One swinging arm of a small robot carries a drive wheel and holds its gear train. Origin on the pivot axis at the arm's inner face; x runs to the axle, y up, z outboard.

- Gear axes at x 0, 15, 36 and 60, with tip diameters 7.3, 24.7, 34.6 and 39.5. The gears lie between z 5.3 and 16.2.
- Axle in a 13 x 5 ball bearing; the two idlers on fixed 3 mm pins.
- Motor with pivot journal bolted on at the inner face: 9.5 mm spigot, two M2.5 screws at y ±8.
- A 10 mm spring hooks on at (−6, 30), z 5.5, and pulls 29 N along +x.
- The arm swings down 25°. There it must land on a fixed ledge with its top at y −18, from x 92 to 98. Its upper stop is at y 24 above the axle.
- Nothing below y −24 at the axle when raised. The wheel turns 1 mm inboard.
- Peak wheel torque 0.7 N m; greased gears; a lid closes the outer side. Five a year.

Since the gear axes already span the whole arm, the case itself can be the arm. It is a tapered box in PETG, 16.5 mm deep, with end radii of 15 and 24 mm. The larger end just reaches both the upper stop and the ground limit.

It is printed because pockets, lug and nose then cost no extra set-ups. Print accuracy is too coarse for the bearing and pins, and for the motor's spigot, which has only about 0.1 mm of play in its 9.6 mm hole, so all those seats are reamed. The bearing sits against a lip with a 10.5 mm opening, inside a 17 mm boss.

Round gear pockets clear the tips by more than 1 mm. The thinnest wall, beside the second idler, is still about 1.9 mm. The floor is 5 mm thick, to hold the idler pins upright; the lid steadies their other ends.

A 4 mm lug carries a 5 mm post for the spring. The nose is drawn in its dropped position and turned back by 25°, so its sole meets the ledge flat, over 3 mm. Four corner ears take the lid's screws.

The model, in FreeCAD:

```python
"""Left gear case."""

import math

import FreeCAD as App
import Part
from FreeCAD import Vector


def polar(radius, degrees):
    return radius * math.cos(math.radians(degrees)), radius * math.sin(math.radians(degrees))


PILOT = 2.5
SMALL_PILOT = 1.9
LEAD_IN = 0.4
ARM_DROP = 25  # degrees
MODULES = (0.5, 0.7, 0.8)
PINION_TEETH = 12
GEAR_TEETH = 48
SHAFTS = [sum(MODULES[:k]) * (PINION_TEETH + GEAR_TEETH) / 2 for k in range(4)]  # motor, two idlers, axle
ARM_L = SHAFTS[3]
PIN_D = 3
REAM = 0.03  # stock reamers come this much under and over
CASE_R = (15, 24)  # at the pivot and at the axle
CASE_FLOOR = 5
CASE_H = 16.5
CASE_ROOMS = (11.5, 13.5, 18.5, 21)
CASE_SCREWS = [(20, 17), (20, -17), (76, 19), (76, -19)]
FLANK = math.degrees(math.asin((CASE_R[1] - CASE_R[0]) / ARM_L))
BEARING = (6, 13, 5)  # 686
BEARING_Z = 1
BEARING_LIP = 10.5
MOTOR_SCREWS = [(0, 8), (0, -8)]
SLEEVE_SPIGOT = (9.6, 7.6, 2)  # the hole that takes it, its own bore and its height
MOTOR_CLEAR = 2.8
SPRING_POSTS, POST_D = ((-6, 30), (58, 30)), 5  # on the arm, and the fixed one at the spring's other end
SPRING_GAP = 3
LUG_T = 4
SPRING_D = 10
LEDGE_FROM = 92
LEDGE_TOP = -18
NOSE_LAP, NOSE_SOLE, NOSE_T, NOSE_ROOT = 3, 5, 5, [(72, -10), (77, -24)]


def outline(*points):
    corners = [Vector(x, y, 0) for x, y in points]
    return Part.Face(Part.makePolygon(corners + corners[:1]))


def rounds(d, z0, z1, spots=((0, 0),)):
    """Upright bosses, or holes, from z0 to z1."""
    return [Part.makeCylinder(d / 2, z1 - z0, Vector(x, y, z0)) for x, y in spots]


def lead_in(d, z, spots=((0, 0),), below=False):
    """Chamfers the mouth of a seat that opens upward, or downward, at z."""
    if below:
        return [Part.makeCone(d / 2 + LEAD_IN, d / 2, LEAD_IN, Vector(x, y, z)) for x, y in spots]
    return [Part.makeCone(d / 2, d / 2 + LEAD_IN, LEAD_IN, Vector(x, y, z - LEAD_IN)) for x, y in spots]


def case_outline():
    ends = (0, ARM_L)
    low, high = [
        [Vector(x, 0, 0) + Vector(*polar(r, way * (90 + FLANK)), 0) for x, r in zip(ends, CASE_R)]
        for way in (-1, 1)
    ]
    edges = [
        Part.LineSegment(low[0], low[1]).toShape(),
        Part.Arc(low[1], Vector(ARM_L + CASE_R[1], 0, 0), high[1]).toShape(),
        Part.LineSegment(high[1], high[0]).toShape(),
        Part.Arc(high[0], Vector(-CASE_R[0], 0, 0), low[0]).toShape(),
    ]
    return Part.Face(Part.Wire(edges))


IDLERS = [(x, 0) for x in SHAFTS[1:3]]
AXLE = [(ARM_L, 0)]

lug = SPRING_POSTS[0]
case = case_outline().extrude(Vector(0, 0, CASE_H))
case = case.fuse(rounds(8, 0, CASE_H, CASE_SCREWS)).removeSplitter()

# Lug and post for the spring
web = outline(
    (-12, 8),
    (9, 10),
    (lug[0] + 4, lug[1] - SPRING_D / 2),
    (lug[0] + 4, lug[1]),
    (lug[0] - 4, lug[1]),
).extrude(Vector(0, 0, LUG_T))
case = case.fuse([web] + rounds(2 * 4.2, 0, LUG_T, [lug])).removeSplitter()
case = case.fuse(rounds(POST_D, LUG_T, LUG_T + SPRING_GAP, [lug])).removeSplitter()
case = case.cut(rounds(PILOT, 0, LUG_T + SPRING_GAP, [lug]))

# Nose for the lower stop, laid out as it stands at full drop
tip = LEDGE_FROM + NOSE_LAP
nose = outline((tip - NOSE_SOLE, LEDGE_TOP), (tip, LEDGE_TOP), (tip, LEDGE_TOP + NOSE_T), *NOSE_ROOT)
nose = nose.extrude(Vector(0, 0, CASE_H))
nose.rotate(Vector(0, 0, 0), Vector(0, 0, 1), ARM_DROP)
case = case.fuse(nose).removeSplitter()

# Room for the gears
for x, r in zip(SHAFTS, CASE_ROOMS):
    case = case.cut(rounds(2 * r, CASE_FLOOR, CASE_H, [(x, 0)]))
case = case.removeSplitter()

# Seats of bearing, dowels and pivot sleeve
case = case.fuse(rounds(BEARING[1] + 4, CASE_FLOOR, BEARING_Z + BEARING[2], AXLE)).removeSplitter()
for holes in (
    rounds(BEARING[1] - REAM, BEARING_Z, CASE_H, AXLE),
    lead_in(BEARING[1] - REAM, BEARING_Z + BEARING[2], AXLE),
    rounds(BEARING_LIP, 0, BEARING_Z, AXLE),
    rounds(PIN_D - REAM, 0, CASE_FLOOR, IDLERS),
    lead_in(PIN_D - REAM, CASE_FLOOR, IDLERS),
    rounds(SLEEVE_SPIGOT[0], 0, CASE_FLOOR),
    lead_in(SLEEVE_SPIGOT[0], 0, below=True),
    rounds(MOTOR_CLEAR, 0, CASE_FLOOR, MOTOR_SCREWS),
    rounds(SMALL_PILOT, CASE_H - 10, CASE_H, CASE_SCREWS),
):
    case = case.cut(holes)

result = case.removeSplitter()
Part.show(result)
```
